For the last few millimetres of a shock's 58 mm stroke we want a soft stop instead of metal on metal.

It sits on the lower clevis, whose end face is the datum. Round the rod a jam nut, 18 mm across flats and 6 mm high, stands on that face. The rod is 14 mm in diameter from 10.5 mm above the datum upward; below that it narrows to the nut's M12 thread. The flat seat is 40 mm in diameter at the datum, and the space widens above it.

The damper's flat end cap comes down the rod. Its face is 44 mm across with a 16 mm hole, and at full stroke it is 10 mm from the datum. It must not touch the nut.

Contact should come only in the last 4 mm, with about 2 kN at full stroke. The part must stay put by itself, yet slide up the rod by hand when the spring is changed. Spray, grit and frost reach it. 20,000 a year.

Two kilonewtons within 4 mm calls for a short, hard rubber ring. It is moulded in natural rubber of 75 Shore A.

At 13 mm high it meets the cap 3 mm before full stroke. The wall round the nut carries the load. It averages 38 mm outside and 20.4 mm inside, an area of 807 mm². With a stiffness of about 11 MPa for this shape, 11 x 3 / 13 x 807 = 2 kN. That is an estimate to be tested.

The pocket for the nut is 10 mm deep, so 4 mm is free above the nut. At full stroke the 3 mm lip still clears it by about 1 mm.

Grip comes from small interferences. The bore is 13.6 mm on the 14 mm rod, which fills it for 2.5 mm of the lip's 3 mm. The pocket is 0.4 mm under the nut's 20.8 mm across sharp corners, but a standard nut may measure only 20.0 mm there, and then the bore holds alone. It presses on the rod with about 0.15 MPa x 110 mm² = 16 N, which at a friction of 0.2 holds 3 N, against the part's weight of 0.13 N. Either grip gives way to a firm push. The outside tapers from 39 to 37 mm toward the cap, with a 2 mm radius at the top edge.

The part in FreeCAD (millimetres):

```python
"""Bump stop. z = 0 is the end toward the cap; the clevis's face, the datum, is at z = 13."""

from math import cos, radians
import FreeCAD as App
import Part
from FreeCAD import Vector

BUMP_D, BUMP_TOP_D, BUMP_L, BUMP_LIP, GRIP = 39, 37, 13, 3, 0.4  # GRIP: how far the bore is under the rod, and the pocket under the nut's sharp corners, on the diameter
ROD_D = 14
JAM_NUT = (18, 6)

BUMP_POCKET = round(JAM_NUT[0] / cos(radians(30)) - GRIP, 1), BUMP_L - BUMP_LIP  # clear above the jam nut, so that the wall round it takes the blow

body = Part.makeCone(BUMP_TOP_D / 2, BUMP_D / 2, BUMP_L)
body = body.makeFillet(2, [e for e in body.Edges if e.BoundBox.ZMax < 0.01])

bore = Part.makeCylinder((ROD_D - GRIP) / 2, BUMP_L + 2, Vector(0, 0, -1))
pocket = Part.makeCylinder(BUMP_POCKET[0] / 2, BUMP_POCKET[1], Vector(0, 0, BUMP_L - BUMP_POCKET[1]))

result = body.cut(bore).cut(pocket)
Part.show(result)
```
